This part is the one-way valve on the outlet of a refrigerant compressor; 300,000 a year.

- It lies on a flat aluminium face and covers an 8 mm hole.
- An M4 screw stands 30 mm from the hole's centre. A 3 mm pin stands 9 mm further on, in the same line, to aim the valve.
- A stop plate on top clamps it flat to 8 mm from the screw, then rises at 6°, which allows about 2.3 mm of lift at the hole.
- It opens and shuts once a turn, up to 133 times a second.
- Shut, it holds back 2.0 MPa, and 3.8 MPa if the outlet is blocked.
- Hot gas with oil, up to 130 °C.

A thin leaf that is its own spring has the least mass to move 133 times a second. It is blanked from hardened spring-steel strip, 0.38 mm thick, and tumbled, because a burr would start a crack or hold the valve open.

Two loads settle the thickness. Shut at 3.8 MPa over the 8 mm hole, the disc sees 1.24 × 3.8 × 4² / 0.38² = 520 MPa. Open by 2.3 mm over the free 22 mm, the root sees 3 × 206,000 × 0.38 × 2.3 / (2 × 22²) = about 560 MPa. A thicker leaf would ease the first and raise the second.

The head is 12 mm across and laps the hole by 2 mm all round. The arm is 8 mm wide and blends into head and tail with 6 mm radii. The tail has a 4.2 mm hole for the screw and a 3.1 mm hole for the pin.

The model, in FreeCAD:

```python
"""Reed. The origin is on the screw's axis, at the underside; the valve hole's centre is at x = -30 and the pin at x = 9."""

import FreeCAD as App
import Part
from FreeCAD import Vector

VALVE_D = 8
REED_L = 30
REED_T = 0.38
REED_TAIL = 9
REED_PIN_D = 3
REED_HOLES = [(0, 0, 4.2), (REED_TAIL, 0, REED_PIN_D + 0.1)]

r = VALVE_D / 2 + 2

outline = [
    Part.LineSegment(Vector(0, -r, 0), Vector(REED_TAIL, -r, 0)),
    Part.Arc(Vector(REED_TAIL, -r, 0), Vector(REED_TAIL + r, 0, 0), Vector(REED_TAIL, r, 0)),
    Part.LineSegment(Vector(REED_TAIL, r, 0), Vector(0, r, 0)),
    Part.Arc(Vector(0, r, 0), Vector(-r, 0, 0), Vector(0, -r, 0)),
]
tail = Part.Face(Part.Wire([c.toShape() for c in outline])).extrude(Vector(0, 0, REED_T))
tip = Part.makeCylinder(r, REED_T, Vector(-REED_L, 0, 0))
neck = Part.makeBox(REED_L, VALVE_D, REED_T, Vector(-REED_L, -VALVE_D / 2, 0))

part = tail.multiFuse([tip, neck]).removeSplitter()
corners = [
    e
    for e in part.Edges
    if abs(e.tangentAt(e.FirstParameter).z) > 0.99
    and abs(abs(e.CenterOfMass.y) - VALVE_D / 2) < 0.01
]
part = part.makeFillet(6, corners)

for x, y, d in REED_HOLES:
    part = part.cut(Part.makeCylinder(d / 2, REED_T + 2, Vector(x, y, -1)))

result = part
Part.show(result)
```
